This gear turns a camera head's hollow, upright spindle, 12 mm in diameter, through 155 degrees each way. Heights are measured downward from the lower face of the spindle's lower bearing, whose inner ring is 14.9 mm outside and must be held up by the gear. A plate with an 18 mm hole fills the first 2.3 mm. The driving pinion has 36 teeth of module 0.8, 28.8 mm from the spindle's axis and 15.3 to 20.8 mm down, and the ratio must be 1:1. The spindle has a flat 9.5 mm down, where a key can reach in from the side; a fixed post beyond 14.4 mm radius, down to 10 mm, serves as end stop. Peak torque is 0.36 N m, in a greased, dry space. Ten a year.

The ratio and centre distance fix 36 teeth of module 0.8. The tooth force is 0.36 / 0.0144 = 25 N, and on 4.5 mm of face width that bends the teeth with about 18 MPa. Brass carries this easily, hobs cleanly and runs well against a metal pinion. The blank is turned from bar first.

The teeth lie 16 to 20.5 mm down, inside the pinion's width. Above them is a 20 mm hub with an M4 set screw hole, 9.5 mm down, facing the spindle's flat. A long screw there can stick out and meet the post, so it doubles as the stop's dog; the hub itself clears the post by 4.4 mm.

A 14.5 mm neck passes the plate's hole and bears on the bearing's inner ring only. The 12.02 mm bore slides on from below.

CAD program (CadQuery, mm):

```python
"""Pan gear. Its neck holds the lower bearing's inner ring; a key reaches its set screw from the side.
z runs upward from the toothed end, which lies 20.5 mm below that bearing. PAN_FACE, GEAR_Z and DOME_PORT_Z are the heights
of the bearing's lower face, the toothed end and the set screw above one common floor."""

import math
import cadquery as cq

BEARING = {"6002": (15, 32, 9, 20.4), "6801": (12, 21, 5, 14.9), "685": (5, 11, 5, 6.9)}  # bore, outside, width, inner ring
DOME_PORT_Z = 32
MODULE = 0.8
GEAR_TEETH = 36
BACKLASH = 0.08
PAN_FACE = 41.5
SPINDLE_D = BEARING["6801"][0]
GEAR_Z, GEAR_W, GEAR_HUB_D, GEAR_HUB_END, GEAR_NECK_D = 21, 4.5, 20, 15, 14.5
CHAMFER = 0.3


def tooth_gaps(teeth, width):
    """The gaps of an involute spur gear, 20 degrees, with a tooth on +x."""
    pitch, alpha = MODULE * teeth / 2, math.radians(20)
    base, root, tip = pitch * math.cos(alpha), pitch - 1.25 * MODULE, pitch + MODULE + 0.15
    unwound = lambda r: math.tan(a := math.acos(min(base / r, 1))) - a
    half = lambda r: (math.pi * MODULE / 2 + BACKLASH) / (2 * pitch) - unwound(pitch) + unwound(r)
    at = lambda r, side: (r * math.cos(half(r)), side * r * math.sin(half(r)))
    gap = (
        cq.Workplane("XY")
        .moveTo(*at(root, -1))
        .lineTo(*at(base, -1))
        .threePointArc(at(pitch, -1), at(tip, -1))
        .lineTo(*at(tip, 1))
        .threePointArc(at(pitch, 1), at(base, 1))
        .lineTo(*at(root, 1))
        .close()
        .extrude(width)
        .val()
    )
    return cq.Workplane("XY").polarArray(0, 180 / teeth, 360, teeth).eachpoint(lambda loc: gap.moved(loc))


GEAR_L, GEAR_TIP, GEAR_SCREW = PAN_FACE - GEAR_Z, MODULE * (GEAR_TEETH / 2 + 1), DOME_PORT_Z - GEAR_Z
BORE_R, HUB_R, NECK_R = SPINDLE_D / 2 + 0.01, GEAR_HUB_D / 2, GEAR_NECK_D / 2

# Half section (radius, z)
PAN_GEAR = [
    (BORE_R, 0),
    (GEAR_TIP, 0),
    (GEAR_TIP, GEAR_W),
    (HUB_R, GEAR_W),
    (HUB_R, GEAR_HUB_END - CHAMFER),
    (HUB_R - CHAMFER, GEAR_HUB_END),
    (NECK_R, GEAR_HUB_END),
    (NECK_R, GEAR_L),
    (BORE_R + CHAMFER, GEAR_L),
    (BORE_R, GEAR_L - CHAMFER),
]

gear = cq.Workplane("XZ").polyline(PAN_GEAR).close().revolve(360, (0, 0, 0), (0, 1, 0))
screw_hole = cq.Workplane("XZ").center(0, GEAR_SCREW).circle(4 / 2).extrude(-GEAR_HUB_D / 2)

result = gear.cut(screw_hole).cut(tooth_gaps(GEAR_TEETH, GEAR_W))
```
